The rear idler turns a 54 mm wide nylon track round the back of a model vehicle's track pod. Take the track's middle as datum. The links' inner face runs on a 50 mm circle, and two rows of guide horns, 5 mm high, have their outer faces 11.5 mm either side. Two 4 x 9 x 4 bearings carry the idler on a fixed M4 screw; a spacer, 5.5 mm across and 9 mm long, parts their inner rings, and a lock nut outboard clamps them. The inboard one butts on the 5.5 mm tip of a 9 mm post, 8 mm inboard, and the post's 21 mm flange stands 23.5 mm inboard. Two rubber bands, 6 mm wide and 50 mm across with a 43.7 mm bore, should quiet the track. At a stalled start the track pulls with up to 100 N. 200 a year, in grit.

Everything here is round, so the idler is turned from 6061-T6: outside and one dish first, then the other dish in soft jaws.

Two rims, 49 mm across, start 12 mm from the middle, so the horns run between them with 0.5 mm a side and keep the track centred. The waist is 38 mm across, which leaves 1 mm under the horns' tips.

Each rim has a groove 6.2 mm wide with a 45 mm floor. The bands stretch 3% on to it and stand proud of the rim, so the track meets rubber first.

The bearings press into 8.99 mm seats whose centres are 6 mm inboard and 7 mm outboard. They share the 100 N almost equally. A 7.4 mm bore between them leaves a shoulder for each. The shoulders are 8.9 mm apart, 0.1 mm less than the spacer's length, so the second bearing, pressed in by both its rings, stops on the spacer. At 9 mm they could come out wider than the spacer is long, and the nut would squeeze the balls sideways. With this distance and the spacer each turned to within 0.05 mm, they can't.

Both ends are dished to save weight. The inboard mouth is 43 mm wide and passes round the post; the thinnest wall, under the outboard groove, is about 1.7 mm.

The model, in build123d:

```python
"""Rear idler."""

from typing import NamedTuple
from build123d import *

PLAY = 0.1  # at each side of a rubber band in its groove
EDGE = 0.3  # lead-in on turned edges
GRIP = 0.01
WHEEL_BEARING, SHAFT_BEARING, POD_BEARING = (4, 5.6, 9, 4), (8, 10.6, 16, 5), (20, 22.8, 27, 4)  # bore, over the inner ring, outside, width
WHEEL_SEAT_D, SHAFT_SEAT, POD_SEAT = [round(sizes[2] - GRIP, 2) for sizes in (WHEEL_BEARING, SHAFT_BEARING, POD_BEARING)]


class Sheet(NamedTuple):
    thick: float
    radius: float = 0  # inside its bends
    bends: tuple = ()  # (from, to, angle, index of the bend that carries it); what lies left of the line folds


IDLER_D = 50
IDLER_BORE = [(43, -23), (30, -14), (30, -8), (WHEEL_SEAT_D, -8), (WHEEL_SEAT_D, -4), (7.4, -4), (7.4, 4.9), (WHEEL_SEAT_D, 4.9), (WHEEL_SEAT_D, 9), (16, 9), (22, 13), (39, 18), (44, 23)]  # shoulders 0.1 closer than the spacer is long
TYRE_Z = 17
TYRE = Sheet(6)
TYRE_WALL = 2.5


def tyre_groove(over, z):
    low, high = z - TYRE.thick / 2 - PLAY, z + TYRE.thick / 2 + PLAY
    return [(over - 1, low), (over - 2 * TYRE_WALL, low), (over - 2 * TYRE_WALL, high), (over - 1, high)]


REAR_IDLER = ([(49, -23), *tyre_groove(IDLER_D, -TYRE_Z), (49, -12), (38, -12), (38, 12), (49, 12), *tyre_groove(IDLER_D, TYRE_Z), (49, 23)], IDLER_BORE)


def section(outside, inside=(), edge=EDGE):
    """Outer and inner outline of a turned piece, rising, with its square outer corners broken."""
    inside = inside or [(0, outside[0][1]), (0, outside[-1][1])]
    loop = [Vector(d / 2, z) for d, z in (*outside, *inside[::-1])]
    out = [[], []]
    for k, here in enumerate(loop):
        before, after = loop[k - 1] - here, loop[(k + 1) % len(loop)] - here
        size = round(min(edge, 0.3 * before.length, 0.3 * after.length), 1)
        square = here.X > 0 and size and after.normalized().cross(before.normalized()).Z > 0.99
        out[k >= len(outside)] += [(round(2 * p.X, 3), round(p.Y, 3)) for p in ((here + before.normalized() * size, here + after.normalized() * size) if square else (here,))]
    return out[0], out[1][::-1]


def turned(outside, inside=(), edge=EDGE):
    outer, inner = section(outside, inside, edge)
    with BuildPart(mode=Mode.PRIVATE) as piece:
        with BuildSketch(Plane.XZ):
            Polygon(*[(d / 2, z) for d, z in (*outer, *inner[::-1])], align=None)
        revolve(axis=Axis.Z)
    return piece.part


result = turned(*REAR_IDLER)
```
